A palm-sized toy bee has two large dark eyes that glow from inside. The same part should serve left and right. Sizes are from the centre of the eye's base.

- The head's two halves close round the eye. Together they form an oval pocket, 13.7 mm long and 19.3 mm high at its floor. Its rim leans in by about 0.2 mm a side within the first 1.5 to 2 mm.
- The pocket has a floor only at its top and bottom, 17 mm apart. Between them it is open toward the inside of the head.
- A bought LED lights the eye: 3 mm in diameter, 5.2 mm tall, with a flange 3.8 mm across and 1 mm thick. It comes in from the base, on the centre line, and is glued in; its wires leave into the head.
- The eye may stand up to 10 mm out of the pocket.
- It must survive falls from a table and stay in when a child pulls at it.
- 200,000 a year.

The eye has to let light through, take knocks and hold itself in. Tinted polycarbonate, injection moulded, is clear enough and tough.

The outside is half an ellipsoid, 13.6 × 19.2 mm at the base and 7.4 mm deep. It is widest at its base, so the inward-leaning rim of the pocket traps it without clips or screws. It is symmetrical, so one part fits both sides.

A solid dome would sink and cool slowly, so it is hollow with a 1.1 mm wall. The 1.1 mm edge left at the base rests on the floor at the pocket's top and bottom. The whole form draws straight off a core from the base.

A boss inside, 5 mm across, takes the LED in a 3.06 mm bore. That is 0.06 mm loose, so glue keeps the LED from slipping back out. The boss starts 1.3 mm above the base, so the LED's 1 mm flange stops against it and stays inside the eye. The bore ends 6 mm above the base, clear of the LED's tip and 1.4 mm under the dome's top.

CAD program (CadQuery, mm):

```python
"""Eye."""

import math
import cadquery as cq

EYE, EYE_WALL = (6.8, 9.6, 7.4), 1.1  # half length, half height, depth
LED_Z = 1.3  # the flange's outer face, from the eye's base


def egg(a, b, c):
    ball = cq.Solid.makeSphere(1, angleDegrees1=-90, angleDegrees2=90)
    stretch = cq.Matrix([[a, 0, 0, 0], [0, b, 0, 0], [0, 0, c, 0], [0, 0, 0, 1]])
    return cq.Workplane(obj=ball.transformGeometry(stretch))


# the LED's socket
depth = 8 - LED_Z
socket = cq.Solid.makeCone(5 / 2, 5 / 2 + depth * math.tan(math.radians(1)), depth, cq.Vector(0, 0, LED_Z))
hollow = egg(*(v - EYE_WALL for v in EYE)).cut(cq.Workplane(obj=socket))

eye = (
    egg(*EYE)
    .intersect(cq.Workplane("XY").box(30, 30, 15, centered=(True, True, False)))
    .cut(hollow)
    .cut(cq.Workplane("XY").circle(3.06 / 2).extrude(EYE[2] - EYE_WALL - 0.3))
)

result = eye
```
